The last gear of a toy drive must also let go when a child holds the mechanism. It should turn its shaft up to about 0.09 N m (0.075 to 0.105) and slip beyond that, in both directions, without damage.

Its driver is a 10-tooth pinion, module 0.5, 20 degrees, profile shift +0.4, at 14.5 mm centres; the ratio is 4.8. The gear rides on a 7.6 mm acetal shaft. The shaft carries four sprung arms of the same piece, two pointing each way round, 2.4 mm thick, with round noses of 1 mm radius. Relaxed, the nose tips stand at 9.4 mm radius, at 67.5, 112.5, 247.5 and 292.5 degrees, and may be pressed in by 0.4 mm.

A case face limits the gear at the front. From the rear of the arms to that face there is 3.9 mm. Grease is allowed. Build 60,000 a year.

The arms need something to click over, and the space inside a 48-tooth gear is free. The gear is therefore a cup: teeth outside, detents inside, and a 1.3 mm web at the front that rides on the shaft.

There are 24 detents, one every 15 degrees. The noses stand 45 and 135 degrees apart, both multiples of 15, so all four drop in together and share the torque. Crests at 9.0 mm radius press each nose in by 0.4 mm, and symmetrical flanks make the slip equal both ways. The torque itself must be tested.

The gear is 3.8 mm thick, which leaves 0.1 mm to the case, and its cavity is 2.5 mm deep for the 2.4 mm arms. About 1.65 mm of rim remains between detents and tooth roots. A bevel at the mouth squeezes the noses in during assembly. Acetal suits the sliding if the detents are greased, which they must be because the arms are acetal too, and one half of the injection mould forms teeth, detents and the 7.7 mm bore.

The model, in build123d:

```python
"""Output gear. A cup that rides on the output shaft, with the clutch's detents inside its rim.

z points to the front. The cup's mouth, level with the rear of the arms, lies at z = 1.2, and the case face at z = 5.1.
"""

from math import acos, cos, degrees, pi, radians, sin, tan
from build123d import *

DRAFT = 0.6
LEAD_IN = 0.3  # lead-in of the bore, measured from the shaft
MODULE, PRESSURE, SHIFT, BACKLASH = 0.5, 20, 0.4, 0.04
Z_PINION = 10
Z_OUTPUT = 48
WHEEL_T = 2
OUTPUT_T = 3.8
STAGE = 2.8
OUTPUT_GAP = 0.5
FIRST_WHEEL_Z = -6.9
SHAFT_D = 7.6
DETENTS, DETENT_CREST, DETENT_ROOT, OUTPUT_WEB, OUTPUT_PLAY = 24, 9, 9.52, 1.3, 0.1
NOSE_ANGLE = 67.5


def polar(radius, angle, centre=(0, 0)):
    return centre[0] + radius * cos(radians(angle)), centre[1] + radius * sin(radians(angle))


def pads(z, places, width, length=None, radius=0):
    """Circles, or rectangles with a length, at those places on the level z."""
    with BuildSketch(Plane.XY.offset(z)) as sketch:
        with Locations(*places):
            if length is None:
                Circle(width / 2)
            elif radius:
                RectangleRounded(width, length, radius)
            else:
                Rectangle(width, length)
    return sketch.sketch


def drafted(sketch, amount, angle=DRAFT, mode=Mode.ADD):
    """Extrudes a level sketch into the part that is being built; its sides close in by the draft angle."""
    solids = []
    for face in sketch.faces():
        way = Vector(0, 0, 1 if amount > 0 else -1)
        solid = Solid.extrude(face, way * abs(amount))
        sides = [f for f in solid.faces() if abs(f.normal_at().Z) < 0.5]
        solids.append(solid.draft(sides, Plane(face.center(), z_dir=way), angle))
    add(solids, mode=mode)


def profile(plane, *corners):
    """A polygon on a plane; a corner's third number rounds it."""
    points = [c[:2] for c in corners]
    if sum(a[0] * b[1] - a[1] * b[0] for a, b in zip(points, points[1:] + points[:1])) < 0:
        points.reverse()
    with BuildSketch(plane) as sketch:
        Polygon(*points, align=None)
        for x, y, radius in (c for c in corners if len(c) > 2):
            fillet(sketch.vertices().sort_by_distance((x, y, 0))[0], radius)
    return sketch.sketch


ORIGIN = [(0, 0)]
WHEEL_Z = [FIRST_WHEEL_Z + k * STAGE for k in range(3)]
OUTPUT_Z = WHEEL_Z[2] + WHEEL_T + OUTPUT_GAP
OUTPUT_TOP = OUTPUT_Z + OUTPUT_T


def teeth(count, z):
    """An involute gear outline on the level z, with a tooth on +x. Pinions are shifted out, wheels in."""
    shift, addendum = (SHIFT, 0.95) if count == Z_PINION else (-SHIFT, 1)
    pitch = MODULE * count / 2
    base, tip, root = pitch * cos(radians(PRESSURE)), pitch + MODULE * (addendum + shift), pitch - MODULE * (1.25 - shift)
    thick = MODULE * (pi / 2 + 2 * shift * tan(radians(PRESSURE))) - BACKLASH

    def half_angle(r):
        a, b = radians(PRESSURE), acos(base / r)
        return degrees(thick / (2 * pitch) + tan(a) - a - tan(b) + b)

    start = max(base, root)
    radii = start, start + 0.45 * (tip - start), tip
    step, outline = 360 / count, []
    foot = 0.8 * (step / 2 - half_angle(start))
    for middle in (k * step for k in range(count)):
        up, down = ([polar(r, middle + s * half_angle(r)) for r in radii] for s in (-1, 1))
        gap = down[0], *(polar(root, middle + step / 2 + s * foot) for s in (-1, 1)), polar(start, middle + step - half_angle(start))
        outline += [Edge.make_three_point_arc(*up), Edge.make_line(up[2], down[2]), Edge.make_three_point_arc(*down[::-1])]
        outline += map(Edge.make_line, gap, gap[1:])
    with BuildSketch(Plane.XY.offset(z)) as gear:
        add(Face(Wire(outline)))
    return gear.sketch


detents = [polar((DETENT_ROOT, DETENT_CREST)[k % 2], NOSE_ANGLE + 180 * k / DETENTS) for k in range(2 * DETENTS)]
with BuildPart() as gear:
    extrude(teeth(Z_OUTPUT, OUTPUT_Z), OUTPUT_T)
    extrude(profile(Plane.XY.offset(OUTPUT_Z), *detents), OUTPUT_T - OUTPUT_WEB, mode=Mode.SUBTRACT)
    drafted(pads(OUTPUT_Z, ORIGIN, 2 * DETENT_ROOT + 0.2), 0.7, angle=45, mode=Mode.SUBTRACT)
    extrude(pads(OUTPUT_Z, ORIGIN, SHAFT_D + OUTPUT_PLAY), OUTPUT_T, mode=Mode.SUBTRACT)
    drafted(pads(OUTPUT_TOP - OUTPUT_WEB, ORIGIN, SHAFT_D + 2 * LEAD_IN), LEAD_IN, angle=45, mode=Mode.SUBTRACT)

result = gear.part
```
